This plate closes the front of a box column and holds the seat of a reducer that turns a welding fixture.

- Datum: the turning axis; x across, y up.
- Column: bent from 7.94 mm plate, with a front opening 300 wide. It runs from y = -635 at the foot plate to y = +113 at the top.
- Reducer seat, let into this plate: 236 wide, from y = -145 to y = +103.4, corners of 20 mm radius, 24.7 thick.
- A top plate 9.5 thick lies behind the upper edge.
- All joints are welded, and the column is painted.
- Load from the seat: 2,500 N m peak about the axis and 3.2 kN down.
- Hands reach the upper outside edge.
- Needed: 60 a year.

The wall passes the seat's torque into the column, so it wants the same weldable steel and thickness as the column: S235, 7.94 mm. Laser cutting gives outline and window in one step.

It is 299.8 mm wide, 0.1 mm a side less than the opening, so it drops in and the welder grinds the joint open to the root gap needed. The window follows the seat with the same 0.1 mm, at 236.2 x 248.6 mm with 20.1 mm corners. Above it a bridge 9.5 mm high remains, backed by the top plate.

Around the seat the peak torque gives a shear flow of 2.5 × 10⁶ / (2 × 236 × 248) = 21 N/mm, or under 3 MPa in the plate. Thickness is therefore set by welding and stiffness. The upper outside edge is broken 0.3 mm.

CAD program (FreeCAD, mm):

```python
"""Head wall."""

import math

import FreeCAD as App
import Part
from FreeCAD import Vector

EDGE_BREAK = 0.3  # on cut edges that a hand meets
WELD_GAP = 0.1  # a side, round a piece that is let into another; the welder grinds it open to a root gap of 0.5
AXIS_H, CROWN = 635, 113  # from the foot plate to the axis, and on to the column's top
COLUMN_H = AXIS_H + CROWN
SHELL_T = 7.94
SHELL_OPEN = 300  # between the shell's returns, shut by a welded wall
WALL_W = SHELL_OPEN - 2 * WELD_GAP
TOP_T = 9.53
SEAT_W, SEAT_LOW, SEAT_R = 236, 145, 20
SEAT_HIGH = CROWN - TOP_T - WELD_GAP


def outline(size, middle):
    """Rounded rectangle (width, height, radius) about the given middle."""
    width, height, radius = size
    dx, dy = width / 2 - radius, height / 2 - radius
    arcs = []
    for i, (x, y) in enumerate([(dx, dy), (-dx, dy), (-dx, -dy), (dx, -dy)]):
        circle = Part.Circle(middle + Vector(x, y, 0), Vector(0, 0, 1), radius)
        arcs.append(Part.Arc(circle, i * math.pi / 2, (i + 1) * math.pi / 2))
    edges = []
    for arc, following in zip(arcs, arcs[1:] + arcs[:1]):
        edges.append(arc.toShape())
        edges.append(Part.LineSegment(arc.EndPoint, following.StartPoint).toShape())
    return Part.Face(Part.Wire(edges))


def wall_plate():
    """Shuts a shell; its inside lies on z = 0."""
    wall = Part.makeBox(WALL_W, COLUMN_H, SHELL_T, Vector(-WALL_W / 2, -AXIS_H, 0))
    top_edge = [
        e for e in wall.Edges
        if abs(e.CenterOfMass.y - CROWN) < 1e-4 and abs(e.CenterOfMass.z - SHELL_T) < 1e-4
    ]
    return wall.makeChamfer(EDGE_BREAK, top_edge)


window = (SEAT_W + 2 * WELD_GAP, SEAT_HIGH + SEAT_LOW + 2 * WELD_GAP, SEAT_R + WELD_GAP)
opening = outline(window, Vector(0, (SEAT_HIGH - SEAT_LOW) / 2, 0)).extrude(Vector(0, 0, SHELL_T))

result = wall_plate().cut(opening)
Part.show(result)
```
